An M3 screw in the end of a motor's shaft clamps a reducer's wave generator in a robot's wrist. The screw's head is far smaller than the piece it has to press on, and this part goes between them.

- It bears on a flat spacer, 15 mm across. The spacer's bore is 8.3 mm, with two key notches that widen it to 10.8 mm.
- The shaft's end lies 0.9 mm below the spacer's face and must not be touched.
- The M3 button head is 5.7 mm across and 1.65 mm high.
- All of it turns at up to 4,900 rpm in a blind bore, 16.5 mm across, which ends 5.1 mm beyond the spacer's face.
- 300 a year.

The screw's head would drop into the spacer's 8.3 mm bore, so the washer has to bridge that hole without dishing. A common M3 washer is 7 mm across and would fall in too.

I make a ring of 15 mm, the same as the spacer, with a 3.4 mm hole. It covers the notches with 2.1 mm to spare all round and runs 0.75 mm clear of the bore. It is 2 mm thick, to stay stiff across the opening. With the screw's head it takes 3.65 mm of the 5.1 mm depth.

An M3 x 8 screw then reaches 8 - 2 - 0.9 = 5.1 mm into the shaft. The ring is cut by laser from DC01 sheet, tumbled and zinc plated.

CAD program (build123d, mm):

```python
"""Shaft washer."""

from collections import namedtuple
from build123d import *

CLEARANCE = {3: 3.4, 4: 4.5, 5: 5.5, 6: 6.6, 8: 9, 10: 11, 12: 13.5}
Motor = namedtuple("Motor", "name watts frame pilot pcd screw flange stator brake length shaft shaft_long key end_screw grams sealed", defaults=[False])
MOTOR_100 = Motor("Servo 100 W", 100, 40, 30, 46, 4, 6, 48, 72, 95, 8, 25, 3, 3, (290, 90, 150, 50))
MOTOR_J6 = MOTOR_100._replace(name="J6 servo", sealed=True)  # the wrist's motor: the same servo with a shaft seal
SHAFT_SPACER = (15, 8.3, 2)


def revolved(profile, place=Location(), mode=Mode.ADD, blend=0):
    """Revolves (radius, height) points about the z of a place."""
    sketch = Face(Wire.make_polygon([(r, 0, z) for r, z in profile]))
    if blend:
        sketch = sketch.fillet_2d(blend, [corner for corner in sketch.vertices() if corner.X > 0])
    revolve(place * sketch, Axis.Z.located(place), mode=mode)


def tube(outer, inner, start, end, place=Location(), mode=Mode.ADD):
    revolved([(inner / 2, start), (outer / 2, start), (outer / 2, end), (inner / 2, end)], place, mode)


outer = SHAFT_SPACER[0]
inner = CLEARANCE[MOTOR_J6.end_screw]
high = SHAFT_SPACER[2]

with BuildPart() as ring:
    tube(outer, inner, 0, high)

result = ring.part
```
